Please design the link between the handle's drive arm and the yoke that charges the main spring of a busway switch.

Datum: the handle's axis, y up and z forward, in mm. At OFF the arm's pin is at (-25.4, 40.7) and the yoke's pin at (61.0, 23.8). Both are 9.9 across. The arm's pin swings 90° on a radius of 48, and the yoke's 99° on a radius of 45 about (104, 37). In the link's plane, collars 26 across stand round both axes, and a third, 20 across, at (64.9, 45.3).

Sideways there is 5 mm between the arm and yoke on one side and a sliding plate on the other.

If the yoke jams while a hook stick pushes the handle with 42.5 N·m, the link's shortest lever about the handle's axis is 35 mm. That makes 1.21 kN, in compression. Greased, indoors, 8,000 operations; 1,500 links a year.

A straight flat bar is enough here. It passes the 20 mm collar with 1.8 mm to spare at OFF, and the other two with at least 8 in every position, so it needs no bend or crank. It is 4 mm S355, laser-cut and zinc plated, and keeps 0.5 mm on each side in its 5 mm space.

The eyes are 88 mm apart, the distance between the pins. Both are reamed to 10 mm in a jig, because a laser-cut hole is too rough for a pivot and any play here shows at the handle. On 9.9 mm pins they have 0.1 mm of play.

The bar is 20 wide with full round ends, which leaves 5 mm of steel on each side of an eye. At 1.21 kN a pin presses on its eye with 1,210 / (9.9 x 4) = 31 MPa. Buckling is no danger either: a bar of this section, 88 mm long between pins, holds about 21 kN by Johnson's formula. It is too stocky for Euler's, which gives 28.

The model, in build123d:

```python
"""Drive link, as it lies at OFF.

The origin is on the axis of the arm's pin, not the handle's, in the link's face toward arm and yoke; y is up and z forward.
"""

from build123d import *

LEVER = 4
AXIS = Vector(128, 125)  # the yoke's axis, as (y, z) from the middle of the plug's back; SHAFT is the handle's, from the same point
LINK_BORE = 10
SHAFT = Vector(24, 88)
ARM_R = 48
YOKE_PIN_R = 45
ARM_ANGLE = 122
YOKE_PIN_ANGLE = -163


def polar(radius, angle):
    return Vector(radius, 0).rotate(Axis.Z, angle)


ARM_PIN, YOKE_PIN = polar(ARM_R, ARM_ANGLE), polar(YOKE_PIN_R, YOKE_PIN_ANGLE)
DRIVE_LINK = AXIS + YOKE_PIN - SHAFT - ARM_PIN


def slot(start, end, width, mode=Mode.ADD):
    SlotCenterPoint((Vector(start) + Vector(end)) / 2, end, width, mode=mode)


def pierce(d, *points):
    with Locations(*points):
        Circle(d / 2, mode=Mode.SUBTRACT)


with BuildPart() as link:
    with BuildSketch(Plane.YZ):
        slot((0, 0), DRIVE_LINK, 2 * LINK_BORE)
        pierce(LINK_BORE, (0, 0), DRIVE_LINK)
    extrude(amount=LEVER)

result = link.part
```
